- For 50,000 servos a year: the lid under the motor and control board. Datum: the servo's underside, z = 0, at the body's centre.
- It meets a 23 x 12 mm case at z = 7.7. That case has lips 0.6 deep along its long sides, their outer faces 0.5 in.
- Four 1.2 mm screws with heads 2 x 0.7 clamp it from below at (±10.2, ±4.7). Nothing may stand below z = 0.
- Motor: 10 mm across, at (-6, 0), rear face z = 3.7.
- Board: from x = -7.3 to 10.3, 9.6 wide (5.4 beyond x = 8.2), 0.8 thick, underside z = 2.2, with parts up to 0.9 tall under it. Posts press on it from above along both edges, at x = -1.7 and 6.
- Lead at the +x end, centre z = 6.5: soft neck 4.6 wide and 2.7 high, to be squeezed by 0.3. Outside the wall its strain relief has a shoulder 5.6 wide and 2.8 high.
- The bracket opening is 23.5 x 12.5.

This is a shallow tray that has to hold things as it closes, so the holding features are moulded in. PA6-GF30 matches the need for thin, stiff walls, 0.85 mm here with a 0.8 mm floor.

Four ledges rise to z = 2.2 and hold the board against the posts above it. A rib stops 0.2 mm short of the motor, as a backstop if its bond lets go. Corner notches 1 mm deep take the screw heads. A column stands over each notch up to the seam, so each head clamps 6.7 mm of plastic. The floor is thickened to z = 2.05 round the notches, which leaves 0.6 mm of wall beside them.

The motor's pocket would leave less than 0.4 mm of end wall, so it opens as a slot 2.4 mm wide at its foot, made by a slide. The lead's notch is 2.4 mm high, which squeezes the 2.7 mm neck. Its sides lean 4° so that the mould's steel can shut on them.

CAD program (CadQuery, mm):

```python
"""Bottom cover."""

import math
import cadquery as cq

LENGTH, WIDTH, CORNER_R = 23, 12, 0.8
LOWER_SEAM = 7.7
DRAFT = 0.55
SHUT_OFF = 4  # the lean of edges along which the mould's steel shuts on steel
WALL, FLOOR, INSIDE_R = 0.85, 0.8, 0.3
LIP, LIP_H, SIDE_LIP_L = 0.45, 0.6, 17  # half-lap at the seam
END_PLAY = 0.2
SLOT_FOOT_W = 2.4
SLOT_FOOT = 2.6
NOTCH, NOTCH_H, NOTCH_R = 2.55, 1, 1.2
SCREW_X, SCREW_Y = 10.2, 4.7
SCREW_CLEAR = 1.25
COLUMN_R = 1.35
DECK_UNDER = 17.3
EDGE_R = 0.2
MOTOR_X = -6
MOTOR_AT = (MOTOR_X, 0)
MOTOR_D = 10
MOTOR_L = 13.6
REST_X, REST_W = -7.9, 7.6
POT_W = 8
RIB_T = 0.8
GLUE_GAP = 0.06
BOARD_Z = 2.2
POST_X = (-1.7, 6)
POST_W = 2.2
CORNER_PAD_TOP = 2.05
RELIEF_Z = 6.5
RELIEF_R = 0.8
NECK_W = 4.6
NECK_H = 2.4
CORNERS = [(sx * SCREW_X, sy * SCREW_Y) for sx in (-1, 1) for sy in (-1, 1)]
POSTS = [(x, side) for x in POST_X for side in (-1, 1)]


def level(z):
    return cq.Workplane("XY", origin=(0, 0, z))


def outline(inset=0.0):
    """The case's outline, drawn in by inset."""
    return (
        cq.Sketch()
        .rect(LENGTH - 2 * inset, WIDTH - 2 * inset)
        .vertices()
        .fillet(max(CORNER_R - inset, 0.3))
    )


def corner_squares(size, radius):
    """Rounded squares centred on the four corners of the case."""
    return cq.Sketch().rarray(LENGTH, WIDTH, 2, 2).rect(size, size).reset().vertices().fillet(radius)


def room(z):
    """The room inside the walls at a height, between the four screw columns."""
    inset = (LOWER_SEAM - z) * math.tan(math.radians(DRAFT))
    end, side = LENGTH / 2 - WALL - inset, WIDTH / 2 - WALL - inset
    column_r, inside_r = COLUMN_R + inset, INSIDE_R - inset
    x, y = SCREW_X - column_r, SCREW_Y - column_r
    quarter = [
        (end, y - inside_r),
        (end - inside_r, y),
        (SCREW_X, y),
        (x, SCREW_Y),
        (x, side - inside_r),
        (x - inside_r, side),
    ]
    points = []
    for sx, sy in ((1, 1), (-1, 1), (-1, -1), (1, -1)):
        points += [(sx * px, sy * py) for px, py in quarter[:: sx * sy]]
    wire = level(z).moveTo(*points[-1])
    for start, stop in zip(points[::2], points[1::2]):
        wire = wire.lineTo(*start).tangentArcPoint(stop, relative=False)
    return wire.close().val()


# Outside, drafted away from the seam
cover = (
    level(LOWER_SEAM)
    .placeSketch(outline())
    .extrude(-LOWER_SEAM, taper=DRAFT)
    .faces("<Z")
    .edges()
    .fillet(EDGE_R)
)

# The drafted room, rounded where it meets the floor
hollow = (
    cq.Workplane(obj=cq.Solid.makeLoft([room(LOWER_SEAM), room(FLOOR)], True))
    .faces("<Z")
    .edges()
    .fillet(EDGE_R)
)
cover = cover.cut(hollow)

# Half-lap along the sides
lap = level(LOWER_SEAM).rect(SIDE_LIP_L, WIDTH - 2 * (WALL - LIP)).extrude(-LIP_H - END_PLAY)
cover = cover.cut(lap)

# Floor thickened round the notches for the screw heads
pad_h = CORNER_PAD_TOP - FLOOR
pads = (
    level(FLOOR)
    .placeSketch(corner_squares(2 * (NOTCH + 0.6), NOTCH_R + 0.6))
    .extrude(pad_h)
    .intersect(level(FLOOR).placeSketch(outline(LIP)).extrude(pad_h))
)
notches = level(0).placeSketch(corner_squares(2 * NOTCH, NOTCH_R)).extrude(NOTCH_H, taper=2)
screws = level(0).pushPoints(CORNERS).circle(SCREW_CLEAR / 2).extrude(LOWER_SEAM)
cover = cover.union(pads).cut(notches).cut(screws)

# Pocket for the motor, which breaks through the end wall as the foot of the slot
pocket_h = LOWER_SEAM - SLOT_FOOT
pocket = level(SLOT_FOOT).center(*MOTOR_AT).circle(MOTOR_D / 2 + GLUE_GAP).extrude(pocket_h, taper=-DRAFT)
slot = level(SLOT_FOOT).center(-LENGTH / 2, 0).rect(2, SLOT_FOOT_W).extrude(pocket_h, taper=-DRAFT)
cover = cover.cut(pocket).cut(slot)

# Ledges that hold the board against its posts
ledges = (
    level(FLOOR)
    .pushPoints([(x, side * (WIDTH - WALL + POT_W) / 4) for x, side in POSTS])
    .rect(POST_W, (WIDTH - WALL - POT_W) / 2)
    .extrude(BOARD_Z - FLOOR, taper=DRAFT)
)
cover = cover.union(ledges)

# Backstop under the motor's brush cap
rest = (
    level(FLOOR)
    .center(REST_X, 0)
    .slot2D(REST_W, RIB_T, 90)
    .extrude(DECK_UNDER - MOTOR_L - END_PLAY - FLOOR, taper=DRAFT)
)
cover = cover.union(rest)

# Notch for the strain relief. Its sides lean for the mould's shut-off, and the relief's shoulder covers them
foot, height = RELIEF_Z - NECK_H / 2, NECK_H + 2
half_top = NECK_W / 2 + height * math.tan(math.radians(SHUT_OFF))
relief_notch = (
    cq.Workplane("YZ", origin=(LENGTH / 2, 0, 0))
    .polyline([(-NECK_W / 2, foot), (NECK_W / 2, foot), (half_top, foot + height), (-half_top, foot + height)])
    .close()
    .extrude(-2 * WALL)
    .edges("|X")
    .edges("<Z")
    .fillet(RELIEF_R / 2)
)
cover = cover.cut(relief_notch)

result = cover
```
